An indoor robot's drive axle hangs on two swinging arms, each pressed down by a coil spring round an upright M6 rod. I need the piece that seats the spring's top, keeps the spring straight, and stops the arm quietly at the top of its swing. Two go in each robot, 60 a year.

Let z 0 be the spring's top end, on the rod's axis. The spring is 26 mm outside and 21.6 inside. At rest it is 54 mm long, so the arm's flat seat lies at z −54, with an 11 mm hole for the rod. A locknut on the rod holds your piece down from above.

The arm's pivot is 254 mm ahead of the rod and 24 mm below the seat. The arm must stop after swinging up 4.5 degrees. The spring presses with 67 N at rest and 106 N at the top. With a visitor leaning on the robot, spring and stop together carry up to 200 N.

The spring rubs on this piece and the arm knocks against it, so it is turned from acetal: it slides dry and is quieter than metal.

A flange, 28 mm across and 5 thick, covers the 26 mm spring and spreads the nut's force. Below it a 19 mm stem fills the spring's bore with 1.3 mm to spare all round, which keeps the spring from bowing without gripping it.

The stem's end is the stop, so its length follows from the swing. At 4.5 degrees the arm has risen 254 × tan 4.5° = 20 mm at the rod, and 0.7 mm more at the stem's rear rim, which it meets first. From 54 mm that leaves 33.2 mm. The seat is then tilted 4.5 degrees to the stem's flat end, so only the rear rim bears. Of the 200 N the spring takes 106 and the rim 94. The rim beds in until its area is enough: at 20 MPa, which is modest for acetal, that is 4.7 mm², a flat 0.9 mm wide and 0.07 mm deep. It adds less than 0.02 degrees to the swing.

The bore is 6.6 mm for the M6 rod. Small chamfers lead the spring on.

The part in build123d (millimetres):

```python
"""Spring guide."""

import math
from functools import cache
from build123d import *

ARM_RISE = 4.5
PIVOT_Y = -190
PIVOT_Z = 54
SPRING_Y = 64
SPRING_FOOT = 78
SPRING_D = 26
SPRING_FITTED = 54
GUIDE_D = 19
GUIDE_FLANGE = 5


def cos(degrees):
    return math.cos(math.radians(degrees))


def tan(degrees):
    return math.tan(math.radians(degrees))


def rounded(plane, corners):
    """A polygon; a corner's third number is its radius."""
    with BuildSketch() as sketch:
        Polygon(*[c[:2] for c in corners], align=None)
        for u, v, *r in corners:
            if r:
                fillet(sketch.vertices().sort_by_distance((u, v, 0))[0], r[0])
    face = sketch.sketch.face()
    return plane * (face if face.normal_at().Z > 0 else -face)


def chamfered(profile):
    """Radius and height of each corner of a turned section; a corner's third number is its chamfer."""
    points = []
    for i, (r, z, *c) in enumerate(profile):
        ways = [Vector(profile[k % len(profile)][:2]) - Vector(r, z) for k in (i - 1, i + 1)]
        points += [(r + c[0] * w.X / w.length, z + c[0] * w.Y / w.length) for w in ways] if c else [(r, z)]
    return points


def turned(profile, mode=Mode.ADD):
    revolve(rounded(Plane.XZ, chamfered(profile)), Axis.Z, mode=mode)


def arm_z(y, z, angle):
    """The height at y of a swing arm's face that is level at z, when the arm has swung up by angle."""
    return PIVOT_Z + (y - PIVOT_Y) * tan(angle) + (z - PIVOT_Z) / cos(angle)


SPRING_TOP = SPRING_FOOT + SPRING_FITTED
GUIDE_L = round(SPRING_TOP - arm_z(SPRING_Y + GUIDE_D / 2 - 0.3, SPRING_FOOT, ARM_RISE) - 0.05, 1)
SPRING_GUIDE = [(3.3, -GUIDE_L), (GUIDE_D / 2, -GUIDE_L, 0.3), (GUIDE_D / 2, 0), (SPRING_D / 2 + 1, 0, 0.3), (SPRING_D / 2 + 1, GUIDE_FLANGE, 0.3), (3.3, GUIDE_FLANGE)]


@cache
def make_spring_guide():
    """Seats the spring's top; its lower end stops the arm."""
    with BuildPart() as guide:
        turned(SPRING_GUIDE)
    return guide.part


result = make_spring_guide()
```
